A sealed transformer shows oil loss by a float whose marker sinks in a clear glass on the cover. This part holds the glass, guides the float's stem and lets oil through to the glass.

Datum: top of the cover.
- Cover: steel, 6 thick, hole 28; oil-tight for life
- Glass: thread M24 x 1.5 from 6.5 to 16 up, bore 18; it presses a flat seal, 23.5 x 17.5, onto a seat at 5 up, and must be replaceable from above
- Stem: diameter 3.7, upright, slides 25
- Float below: its flat top, 10 across, stops against the part at −6 when the tank is full; oil and gas must still pass
- Marker, diameter 15, comes down on the part at 5 up when oil is lost
- Pressure up to 33 kPa
- Outdoors, −25 to +40 °C; oil up to 100 °C
- 600 a year

I turn the socket from S235, so that it can be welded into the cover and painted with it. A spigot of 27.6 centres it in the hole of 28 and ends flush with the cover's underside, where the float has its upper stop.

The floor reaches from −6 to 5 up. Its bore of 4 thus guides the stem over 11, with 0.3 of play, and its upper face is both the glass's sealing seat and the marker's lower stop.

Three holes of 3, set 7 from the axis, connect tank and glass. They span radii 5.5 to 8.5. That is outside the float's flat top, which ends at 5, and inside the seal, which begins at 8.75, so neither covers them.

The M24 x 1.5 thread ends in a groove 3 high above the seat. The glass can then be screwed right down onto its seal. The outside is 36, which leaves a wall of 6 round the thread.

CAD program (build123d, mm):

```python
"""Gauge socket."""

from math import cos, radians, sin
from build123d import *

EDGE = 0.5  # chamfer at the mouth of the thread
SPIGOT_PLAY = 0.2  # a side, where a boss is set in its hole for welding
COVER_T = 6
GAUGE_D = 36
GAUGE_H = 16
GAUGE_SPIGOT = 28
GAUGE_FLOOR = 5
GAUGE_RELIEF = 3
GAUGE_PORT = 3
GAUGE_PORT_R = 7
GLASS_D = 24
FLOAT_STEM_D = 4


def polar(r, angle):
    return r * cos(radians(angle)), r * sin(radians(angle))


GAUGE_PORTS = [polar(GAUGE_PORT_R, angle) for angle in range(0, 360, 120)]


def outline(points, plane=Plane.XZ):
    with BuildSketch(plane) as sketch:
        with BuildLine():
            Polyline(points, close=True)
        make_face()
    return sketch.sketch


def relief(radius, depth, shoulder, width):
    """The profile of the groove in which a thread ends, from the thread to its shoulder."""
    return [(radius, shoulder + width), (radius + depth, shoulder + width), (radius + depth, shoulder)]


r, spigot, major, bore = GAUGE_D / 2, GAUGE_SPIGOT / 2 - SPIGOT_PLAY, GLASS_D / 2, FLOAT_STEM_D / 2
with BuildPart() as piece:
    revolve(outline([(bore, -COVER_T), (spigot, -COVER_T), (spigot, 0), (r, 0), (r, GAUGE_H - 1), (r - 1, GAUGE_H), (major + EDGE, GAUGE_H), (major, GAUGE_H - EDGE),
                     *relief(major, 0.3, GAUGE_FLOOR, GAUGE_RELIEF), (bore, GAUGE_FLOOR)]), Axis.Z)
    with Locations(*GAUGE_PORTS):  # oil and gas pass into the glass
        Hole(GAUGE_PORT / 2)

result = piece.part
```
